The power and signal cables of a welding robot plug into the rear of its cast-iron base. This plate closes the opening there and holds the two panel connectors.

- The opening is 206 mm wide and 42 mm high; all sizes count from its centre. The cast box round it is 250 mm wide with rounded corners, so its machined iron face is only 242 mm wide at the top. The face runs from 35 mm below to 31 mm above.
- Two bought connectors fit from behind. Each has a flange 98 x 38 mm, which must lie inside the opening, and a body 71 x 29 mm that passes through the plate.
- Each flange has four M4 threads, at ±43 mm across and ±12 mm up from its middle.
- Fitters push and pull the plugs by hand; there is no other load.
- The connectors' metal shells must be earthed through the plate to the bare iron.
- Indoors, dusty. 400 a year.

The plate must hold two connectors, close a hole and conduct. I laser-cut it from 2 mm DC01 sheet, which needs no tool at 400 a year. Zinc plating, not paint, keeps the contact with the iron conductive and protects the steel.

Two 98 mm flanges in a 206 mm opening leave 10 mm. With the connectors at ±52 mm, 6 mm lies between the flanges and 2 mm at each end. Each cutout is 72 x 30 mm, half a millimetre clear of the body all round, with four 4.5 mm holes for the flange screws.

The outline is 250 x 60 mm with 6 mm corners, as wide as the box. Four 5.5 mm holes at ±116 and ±18 mm take M5 screws into the iron, 13 mm outside the ends of the opening.

The part in OpenSCAD (millimetres):

```openscad
// Connector plate.

$fn = 96;

CLEARANCE = [[3, 3.4], [4, 4.5], [5, 5.5], [6, 6.6], [8, 9], [10, 11], [12, 13.5], [16, 17.5]];
BOX_WIDTH = 250;
SHEET = 2;
SHEET_CORNER = 6;
CONNECTOR_PLATE = [BOX_WIDTH, 60];
BOX_SCREW_X = [-116, 116];
PLATE_SCREW_Y = [-18, 18];
BOX_SCREW = 5;
SOCKET_X = [-52, 52];
SOCKET_CUTOUT = [72, 30];
SOCKET_BOLT = 4;
SOCKET_BOLT_X = [-43, 43];
SOCKET_BOLT_Y = [-12, 12];

module rounded_rectangle(size, r) {
    offset(r = r)
        square([size[0] - 2 * r, size[1] - 2 * r], center = true);
}

module grid_of_holes(size, xs, ys) {
    for (x = xs, y = ys)
        translate([x, y])
            circle(d = lookup(size, CLEARANCE));
}

linear_extrude(height = SHEET)
    difference() {
        rounded_rectangle(CONNECTOR_PLATE, SHEET_CORNER);
        grid_of_holes(BOX_SCREW, BOX_SCREW_X, PLATE_SCREW_Y);
        for (x = SOCKET_X)
            translate([x, 0]) {
                grid_of_holes(SOCKET_BOLT, SOCKET_BOLT_X, SOCKET_BOLT_Y);
                rounded_rectangle(SOCKET_CUTOUT, SHEET);
            }
    }
```
